Closing the hull of a sewer crawler from below, this cover also carries and cools the power converter. Measured from the middle of the hull's lower face, the hull is 90 × 272 mm with 7 mm corner bevels, its opening is 64 × 248 mm with 9 mm radii, its O-ring groove reaches 3.8 mm further out, and M4 threads lie at x ±39.5, y ±16, ±64 and ±116. The converter's 58 × 61 mm base lies centrally on the cover, with M3 threads at ±24.15, ±25.4; with its board it stands 21.5 mm high under gearheads that hang to 21 mm above the joint, and its leads need room to y ±80. An earth lead ends at (24, −100), and a plate below hangs from M4 screws at ±22, ±108. Expect 3 m of water outside, 0.3 bar of air inside and 35 W of heat. Yearly need: 200.

Heat and water call for one solid piece of aluminium, so the cover is milled from 6061 plate. A 4 mm flange carries a 6 mm spigot, which enters the hull's opening with 0.1 mm of play all round.

A well of 59.4 × 164 mm goes through the spigot and 1 mm into the flange. The converter's stack then ends 20.5 mm above the joint, under the gearheads. The floor left is 3 mm: at 0.3 bar it sees about 0.5 × 0.03 × (59.4 / 3)² = 6 MPa.

Beyond the well the cover stays 10 mm thick. The threads for the plate and the earth screw end blind there, with at least 1.6 mm of metal behind them, so they open no way for water. Only the converter's four screws pass the floor, and these need sealing washers. The twelve rim screws are countersunk and lie outside the O-ring.

CAD program (build123d, mm):

```python
"""Bottom cover."""

import math
from functools import cache, partial
from build123d import *

PITCH = {2: 0.4, 2.5: 0.45, 3: 0.5, 4: 0.7, 5: 0.8, 6: 1, 8: 1.25, 10: 1}  # ISO metric coarse; M10 is fine
TAP_DRILL = {2: 1.6, 2.5: 2.05, 3: 2.5, 4: 3.3, 5: 4.2, 6: 5, 8: 6.8, 10: 9}
CLEARANCE = {2: 2.4, 2.5: 2.9, 3: 3.4, 4: 4.5, 5: 5.5, 6: 6.6, 8: 9}  # ISO 273 medium
SUNK_HEAD = 2.24  # ISO 10642, in diameters
DRILL_POINT = 140
BODY_W = 90
BODY_L = 272
BODY_CORNER = 7
BAY_W = 64
BAY_L = 248
BAY_R = 9
BOTTOM_T = 4
BOTTOM_SPIGOT = 6
EDGE = 1
COVER_SCREWS = [(x, y) for x in (-39.5, 39.5) for y in (-116, -64, -16, 16, 64, 116)]
CONVERTER_SCREWS = (24.15, 25.4)
WELL, WELL_FLOOR = (59.4, 164, 8.5), 3
COVER_EARTH_AT = (24, -100)
PLATE_SCREWS = [(x, y) for x in (-22, 22) for y in (-108, 108)]
X = Vector(1, 0, 0)
Z = Vector(0, 0, 1)


def corners(x, y):
    return [(a * x, b * y) for a in (-1, 1) for b in (-1, 1)]


def top_face(z):
    return Plane.XY.offset(z)


def under_face(z):
    """Looks down; its own y runs back."""
    return Plane((0, 0, z), x_dir=X, z_dir=-Z)


def on(plane, points=((0, 0),)):
    """Places on a face, by the piece's two other coordinates, each looking out of the face."""
    flip = 1 if plane.y_dir.dot(Vector(1, 1, 1)) > 0 else -1
    return [plane.location * Pos(u, flip * v) for u, v in points]


def half_section(*points):
    """A face in the XZ plane through (radius, z) corners; a third number chamfers the corner, or rounds it if negative."""
    path, edges = [Vector(p[0], 0, p[1]) for p in points], []
    ends = []
    for k, (here, point) in enumerate(zip(path, points)):
        size = point[2] if len(point) > 2 else 0
        back, ahead = (path[k - 1] - here).normalized(), (path[(k + 1) % len(path)] - here).normalized()
        half = math.radians(back.get_angle(ahead)) / 2
        leg = size if size >= 0 else -size / math.tan(half)
        ends.append((here + back * leg, here + ahead * leg))
        if size > 0:
            edges.append(Edge.make_line(*ends[-1]))
        elif size < 0:
            crown = here + (back + ahead).normalized() * (-size / math.sin(half) + size)
            edges.append(Edge.make_three_point_arc(ends[-1][0], crown, ends[-1][1]))
    edges += [Edge.make_line(ends[k - 1][1], ends[k][0]) for k in range(len(ends))]
    return Face(Wire.combine(edges)[0])


def hole(places, *steps):
    """Cuts a round hole at each place, through (diameter, depth) corners from its mouth down."""
    outline = [(0, 0), *((d / 2, -depth) for d, depth in steps)]
    tool = Solid.revolve(half_section(*outline, *([(0, outline[-1][1])] if outline[-1][0] else [])), 360, Axis.Z)
    add([at * tool for at in places], mode=Mode.SUBTRACT)


def drill_tip(d):
    return d / 2 / math.tan(math.radians(DRILL_POINT / 2))


def drilled(places, d, depth):
    hole(places, (d, 0), (d, depth))


def tapped(places, m, reach, through=None):
    """A thread for a screw that enters by reach; its core hole is blind, or as deep as the wall that it goes through."""
    depth, core = reach + 2 * PITCH[m], TAP_DRILL[m]
    end = [(core, through)] if through else [(core, depth + 2 * PITCH[m]), (0, depth + 2 * PITCH[m] + drill_tip(core))]
    hole(places, (m, 0), (m, depth), (core, depth), *end)


def countersunk(places, m, depth):
    hole(places, (SUNK_HEAD * m, 0), (CLEARANCE[m], (SUNK_HEAD * m - CLEARANCE[m]) / 2), (CLEARANCE[m], depth))


def round_rect(width, height, radius, x=0, y=0, grow=0):
    with BuildSketch() as outline:
        with Locations((x, y)):
            if min(width, height) > 2 * radius:
                RectangleRounded(width + 2 * grow, height + 2 * grow, radius + grow)
            elif width > height:
                SlotOverall(width + 2 * grow, height + 2 * grow)
            else:
                Circle(radius + grow)
    return outline.sketch


def pocket(places, outline, depth):
    for at in places:
        extrude(at * outline, amount=depth, dir=-Plane(at).z_dir, mode=Mode.SUBTRACT)


BAY = partial(round_rect, BAY_W, BAY_L, BAY_R)


def body_outline():
    with BuildSketch() as outline:
        Rectangle(BODY_W, BODY_L)
        chamfer(outline.vertices(), BODY_CORNER)
    return outline.sketch


@cache
def make_bottom_cover():
    inside, under = top_face(BOTTOM_SPIGOT), under_face(-BOTTOM_T)
    with BuildPart() as cover:
        extrude(body_outline(), amount=-BOTTOM_T)
        extrude(BAY(grow=-0.1), amount=BOTTOM_SPIGOT)
        chamfer(cover.edges().group_by(Axis.Z)[-1], EDGE)
        countersunk(on(under, COVER_SCREWS), 4, BOTTOM_T)
        tapped(on(under, PLATE_SCREWS), 4, 5)
        pocket(on(inside), round_rect(*WELL), BOTTOM_SPIGOT + BOTTOM_T - WELL_FLOOR)
        drilled(on(under, corners(*CONVERTER_SCREWS)), CLEARANCE[3], WELL_FLOOR)
        tapped(on(inside, [COVER_EARTH_AT]), 4, 4)
    return cover.part


result = make_bottom_cover()
```
